This housing ends each of the drone's four arms, 2400 a year. Datum: the motor's axis and the arm's axis; x outward, z up.

- Arm tube, 40 mm, ends at x -59, with a 4.1 mm hole underneath at x -71. The controller's leads and an 8 mm spray hose come out of it.
- Motor on z 26: 30 mm pilot, four M4 on a 44 mm circle at 45 degrees, leads through a 10 mm hole at x 32. The screw in its shaft's lower end turns with the rotor and hangs down to z 16.
- Cover under z -16: M3 at x -31 and 27, y ±22. It carries the speed controller, 64 x 34 mm, centred on x 5, with two screw ears that reach y ±24.4; its plug reaches z 14.
- Lamp board, 25 x 14 mm, on an upright face at x 42, z 14.5, wired from inside.
- Lens, z 4 to 25, wraps corners (20, ±31), (40, ±31), (60, ±11), with M3 screws at x 27, y ±31, z 14.5.

Thrust is 150 N, torque 5.6 N m. The motor must stay upright. Rain and spray.

It is a hollow box with a tube socket and a lamp nose, so I have it investment cast in A356. Only the motor's seat and the tube's bore are milled, and the small holes drilled.

The controller's room has 2.2 mm walls, which grow to 6.2 mm at the lens's flanks, and to 13 mm where the cover's front screw bosses stand against them, under a 3 mm roof. It is 49.6 mm wide, so the controller's ears clear it by 0.4 mm a side. The roof lies 9 mm above the plug, but the shaft's screw hangs into that height and leaves 2 mm, so no lead may lie on top of the plug. The chin under the lamp is solid and 17 mm deep at its root, and runs into those two bosses, so the casting is gated there to feed them all. The socket grips 45 mm of tube. At the tube's end the moment is 150 x 59 = 8.9 N m, only 3 MPa in the 45 mm sleeve, so strength doesn't set the walls.

A 2 mm slit and two M3 screws clamp the tube. Friction alone might let the motor lean, so an M4 screw also stands in the tube's hole.

The lens wraps round two ledges, one above the lamp and one below. The lower one stops 3 mm short of the lens, so that water runs out.

The model, in CadQuery:

```python
"""Motor pod."""

import math
import cadquery as cq

SIDES = (1, -1)  # left, right
UP, DOWN, FORE, AFT, LEFT, RIGHT = (0, 0, 1), (0, 0, -1), (1, 0, 0), (-1, 0, 0), (0, 1, 0), (0, -1, 0)
PITCH = {3: 0.5}
CLEAR = {3: 3.4, 4: 4.5}
DRILL_POINT = 118
TAP_RUN_OUT = 3  # pitches of core hole under a blind thread
LEAD_IN = 0.5
TUBE_D = 40
LAMP_WIRE_HOLE = 8
POD_PLAN = [(-56, 19), (-36, 27), (30, 27), (42, 15)]
POD_TOP, POD_LOW, POD_WALL, POD_DECK = 26, -16, 2.2, 3
POD_MOUTH, POD_SHOULDER, POD_SLEEVE_D, POD_THROAT = -104, -59, 45, 28
POD_NOSE = [(20, 31), (40, 31), (60, 11)]  # ledges over and under the lamp
POD_LAMP_LOW, POD_CHIN, POD_SWELL, POD_SWELL_X = 6, -12, 52, -66
POD_LUG_L, POD_LUG_W, POD_LUG_LOW, POD_SLIT, POD_SLIT_L = 20, 16, -30, 2, 26
POD_CLAMP_SCREWS = [(-99, -26), (-89, -26)]  # x, z
POD_PIN_X = -71
POD_PIN_Z = -26
POD_BOSS_D = 8
POD_COVER_SCREWS = [(-31, 22), (27, 22), (27, -22), (-31, -22)]
POD_LAMP_Z = 14.5
POD_LAMP_DRAIN = 3  # the lower ledge stops so far short of the lens, and lets water out
MOTOR_PCD = 44
MOTOR_PILOT = 30
PHASE_X = 32
PHASE_HOLE = 10


def both_sides(half):
    """A closed outline from its left half."""
    return [*half, *((x, -y) for x, y in reversed(half) if y)]


def prism(points, low, high):
    """An upright prism on a polygon."""
    return cq.Workplane("XY", origin=(0, 0, low)).polyline(points).close().extrude(high - low)


def rod(at, way, d, length):
    return cq.Workplane(cq.Plane(origin=at, normal=way)).circle(d / 2).extrude(length)


def cone(at, way, r1, r2, length):
    return cq.Workplane(obj=cq.Solid.makeCone(r1, r2, length, cq.Vector(*at), cq.Vector(*way)))


def block(xs, ys, zs):
    """A box between these limits."""
    size = [abs(b - a) for a, b in (xs, ys, zs)]
    return cq.Workplane("XY").box(*size, centered=False).translate((min(xs), min(ys), min(zs)))


def blind_thread(at, way, d, depth):
    """A blind thread stands on its core hole and the drill's point."""
    core, core_depth = d - PITCH[d], depth + TAP_RUN_OUT * PITCH[d]
    tip = tuple(a + core_depth * w for a, w in zip(at, way))
    return (
        rod(at, way, d, depth)
        .union(rod(at, way, core, core_depth))
        .union(cone(tip, way, core / 2, 0, core / 2 / math.tan(math.radians(DRILL_POINT / 2))))
    )


def lead_in(at, way, d):
    """Chamfers a bore's mouth."""
    return cone(at, way, d / 2 + LEAD_IN, d / 2 - LEAD_IN, 2 * LEAD_IN)


def pod_room():
    """The controller's room, open below, with its screw bosses standing in it."""
    room = (
        cq.Workplane("XY", origin=(0, 0, POD_LOW - 1))
        .polyline(both_sides(POD_PLAN)[::-1])
        .close()
        .offset2D(-POD_WALL, "intersection")
        .extrude(POD_TOP - POD_DECK - POD_LOW + 1)
        .edges("|Z")
        .fillet(3)
    )
    for x, y in POD_COVER_SCREWS:
        boss = block(
            (x - POD_BOSS_D / 2, x + (2 * POD_BOSS_D if x > 0 else POD_BOSS_D / 2)),
            (y - math.copysign(POD_BOSS_D / 2, y), 2 * y),
            (POD_LOW - 1, POD_TOP),
        )
        room = room.cut(boss.edges("|Z").fillet(3))
    return room


def lamp_ledge(nose, chin):
    """The ledge under the lamp, tapering down to the chin."""
    low = POD_LAMP_LOW - POD_DECK
    rim = [*nose, chin[-1], chin[0]]
    upper = [(x, y, low) for x, y in rim]
    lower = [(x, y, POD_CHIN) for x, y in chin]
    right, left = upper[-2:]
    polygons = [
        upper,
        lower,
        *([upper[i], upper[i + 1], lower[i + 1], lower[i]] for i in range(len(chin) - 1)),
        [left, upper[0], lower[0]],
        [right, upper[len(nose) - 1], lower[-1]],
        [left, right, lower[-1], lower[0]],
    ]
    faces = [
        cq.Face.makeFromWires(cq.Wire.makePolygon([cq.Vector(*p) for p in points], close=True))
        for points in polygons
    ]
    taper = cq.Solid.makeSolid(cq.Shell.makeShell(faces))
    return prism(rim, low, POD_LAMP_LOW).union(cq.Workplane(obj=taper))


def pod_casting():
    """The pod as cast."""
    nose = both_sides(POD_NOSE)
    chin = both_sides([(x - 1, y - 1) for x, y in POD_PLAN[1:]])
    cheek = both_sides([chin[0], POD_NOSE[0], (POD_PLAN[2][0] + 3, POD_NOSE[0][1])])
    lug = block(
        (POD_MOUTH, POD_MOUTH + POD_LUG_L), (-POD_LUG_W / 2, POD_LUG_W / 2), (POD_LUG_LOW, 0)
    ).edges("|Z").fillet(1)
    return (
        prism(both_sides(POD_PLAN), POD_LOW, POD_TOP)
        .edges("|Z")
        .fillet(5)
        .union(prism(nose, POD_TOP - POD_DECK, POD_TOP))
        .union(lamp_ledge(nose, chin))
        .union(prism(cheek, POD_LAMP_LOW, POD_TOP))
        .union(rod((POD_MOUTH, 0, 0), FORE, POD_SLEEVE_D, POD_PLAN[1][0] - POD_MOUTH))
        # the sleeve swells into the body
        .union(cone((POD_SWELL_X, 0, 0), FORE, POD_SLEEVE_D / 2, POD_SWELL / 2 - 0.3, 16))
        .cut(block((POD_PLAN[0][0] - 0.4, 0), (-POD_SWELL, POD_SWELL), (POD_LUG_LOW, POD_LOW)))
        .union(lug)
        .union(rod((POD_PIN_X, 0, 0), DOWN, POD_BOSS_D + 1, -POD_PIN_Z))
        .cut(pod_room())
        .cut(block((POD_NOSE[-1][0] - POD_LAMP_DRAIN, POD_NOSE[-1][0]), (-POD_NOSE[0][1], POD_NOSE[0][1]), (POD_CHIN, POD_LAMP_LOW)))
        .cut(rod((POD_MOUTH, 0, 0), FORE, TUBE_D, POD_SHOULDER - POD_MOUTH))
        .cut(rod((POD_MOUTH, 0, 0), FORE, POD_THROAT, POD_PLAN[1][0] - POD_MOUTH - POD_BOSS_D))
        .cut(block((POD_MOUTH, POD_MOUTH + POD_SLIT_L), (-POD_SLIT / 2, POD_SLIT / 2), (POD_LUG_LOW, 0)))
    )


motor_holes = (
    cq.Workplane("XY", origin=(0, 0, POD_TOP - POD_DECK))
    .circle(MOTOR_PILOT / 2)
    .moveTo(PHASE_X, 0)
    .circle(PHASE_HOLE / 2)
    .polarArray(MOTOR_PCD / 2, 45, 360, 4)
    .circle(CLEAR[4] / 2)
    .extrude(POD_DECK)
)

pod = (
    pod_casting()
    .cut(motor_holes)
    .cut(rod((POD_PLAN[-1][0], 0, POD_LAMP_Z), AFT, LAMP_WIRE_HOLE, 2 * POD_WALL))
    .cut(lead_in((0, 0, POD_TOP), DOWN, MOTOR_PILOT))
    .cut(lead_in((POD_MOUTH, 0, 0), FORE, TUBE_D))
)
for x, y in POD_COVER_SCREWS:
    pod = pod.cut(blind_thread((x, y, POD_LOW), UP, 3, 8))
pod = pod.cut(rod((POD_PIN_X, 0, POD_PIN_Z), UP, 4, 1 - POD_PIN_Z - TUBE_D / 2))
for side in SIDES:
    pod = pod.cut(blind_thread((POD_COVER_SCREWS[1][0], side * POD_NOSE[0][1], POD_LAMP_Z), (0, -side, 0), 3, 7))
for x, z in POD_CLAMP_SCREWS:
    pod = pod.cut(rod((x, -POD_LUG_W / 2, z), LEFT, CLEAR[3], POD_LUG_W / 2))
    pod = pod.cut(rod((x, POD_LUG_W / 2, z), RIGHT, 3, POD_LUG_W / 2))

result = pod
```
